This is the foot of a clear display stand that holds a glass plate upright in a cleanroom; loaded, the whole weighs 520 g, with its centre of gravity 148 mm above the bench and 4 mm forward of the foot's middle, and it must recover from a 10 degree tilt within a footprint of 220 × 120 mm. Measured from that middle, x sideways and y fore and aft, it receives and is cemented to an upright with two tabs 30 × 4 mm at x = ±35, y = 0, and two gussets, each 78 mm long fore and aft, with tabs 4 × 14 mm at x = ±68, y = ±25, all tabs being 3.5 mm long and kept off the bench. It must also screw down to a plain bench with M5, or to a tapped table with M6 holes at 25 mm or 1/4-20 at 25.4 mm; 300 are needed yearly.

A flat plate with through cuts does all of this, so it is laser-cut from clear acrylic sheet. At 4 mm thick it leaves the 3.5 mm tabs 0.5 mm above the bench.

Depth sets the tilt limit. With 100 mm, the forward edge is 46 mm from the centre of gravity: atan(46 / 148) = 17 degrees. The length of 200 mm leaves room outside the gussets for the bench screws.

Mortises are 0.2 mm larger than the tabs each way, which gives the cement a gap to fill.

Four 5.5 mm holes on 165 × 65 mm take M5, each 17.5 mm from both edges. Four 7 mm slots at 45 degrees serve the tapped tables. Their centrelines pass through (±12.5, ±25) and within 0.15 mm of (±12.7, ±25.4), so one set of slots fits both pitches.

The part in FreeCAD (millimetres):

```python
"""Base."""

import FreeCAD as App
import Part
from FreeCAD import Vector

SHEET = 4
JOINT_PLAY = 0.2  # over the gauged sheet; 0.1 a side draws the cement in and holds it
JOINT_W = SHEET + JOINT_PLAY
UPRIGHT_TAB, UPRIGHT_TAB_PITCH = 30, 70
GUSSET_TAB, GUSSET_TAB_PITCH = 14, 50
BASE_L, BASE_CORNER = 200, 4
BASE_W = 100  # the loaded stand rights itself from a tilt of 17 degrees
BENCH_HOLE, BENCH_PITCH = 5.5, (165, 65)  # ISO 273 clearance for M5 screws into a plain bench
TABLE_PITCH = 25
CROSS_SLOT_L, CROSS_SLOT_W, CROSS_SLOT_X = 27, 7, 14.5
CROSS_SLOT_AT = (CROSS_SLOT_X, CROSS_SLOT_X + TABLE_PITCH / 2)
GUSSET_PITCH = 136

CUT_Z, CUT_H = -SHEET, 3 * SHEET  # cutters stand proud of both faces


def mortise(x, y, length, width):
    corner = Vector(x - length / 2, y - width / 2, CUT_Z)
    return Part.makeBox(length, width, CUT_H, corner)


base = Part.makeBox(BASE_L, BASE_W, SHEET, Vector(-BASE_L / 2, -BASE_W / 2, 0))
corners = [e for e in base.Edges if e.BoundBox.ZLength > SHEET / 2]
base = base.makeFillet(BASE_CORNER, corners)

cutters = []
for sx in (-1, 1):
    for sy in (-1, 1):
        at = Vector(sx * BENCH_PITCH[0] / 2, sy * BENCH_PITCH[1] / 2, CUT_Z)
        cutters.append(Part.makeCylinder(BENCH_HOLE / 2, CUT_H, at))

# Mortises for the upright and the gussets
for sx in (-1, 1):
    cutters.append(mortise(sx * UPRIGHT_TAB_PITCH / 2, 0, UPRIGHT_TAB + JOINT_PLAY, JOINT_W))
    for sy in (-1, 1):
        cutters.append(mortise(sx * GUSSET_PITCH / 2, sy * GUSSET_TAB_PITCH / 2,
                               JOINT_W, GUSSET_TAB + JOINT_PLAY))

# Cross of fixing slots
r = CROSS_SLOT_W / 2
c = CROSS_SLOT_L / 2 - r
outline = Part.Wire([
    Part.LineSegment(Vector(-c, -r, 0), Vector(c, -r, 0)).toShape(),
    Part.Arc(Vector(c, -r, 0), Vector(c + r, 0, 0), Vector(c, r, 0)).toShape(),
    Part.LineSegment(Vector(c, r, 0), Vector(-c, r, 0)).toShape(),
    Part.Arc(Vector(-c, r, 0), Vector(-c - r, 0, 0), Vector(-c, -r, 0)).toShape(),
])
slot = Part.Face(outline).extrude(Vector(0, 0, CUT_H))
for sx in (-1, 1):
    for sy in (-1, 1):
        at = Vector(sx * CROSS_SLOT_AT[0], sy * CROSS_SLOT_AT[1], CUT_Z)
        turn = App.Rotation(Vector(0, 0, 1), sx * sy * 45)
        cutters.append(slot.transformed(App.Placement(at, turn).toMatrix()))

result = base.cut(cutters)
Part.show(result)
```
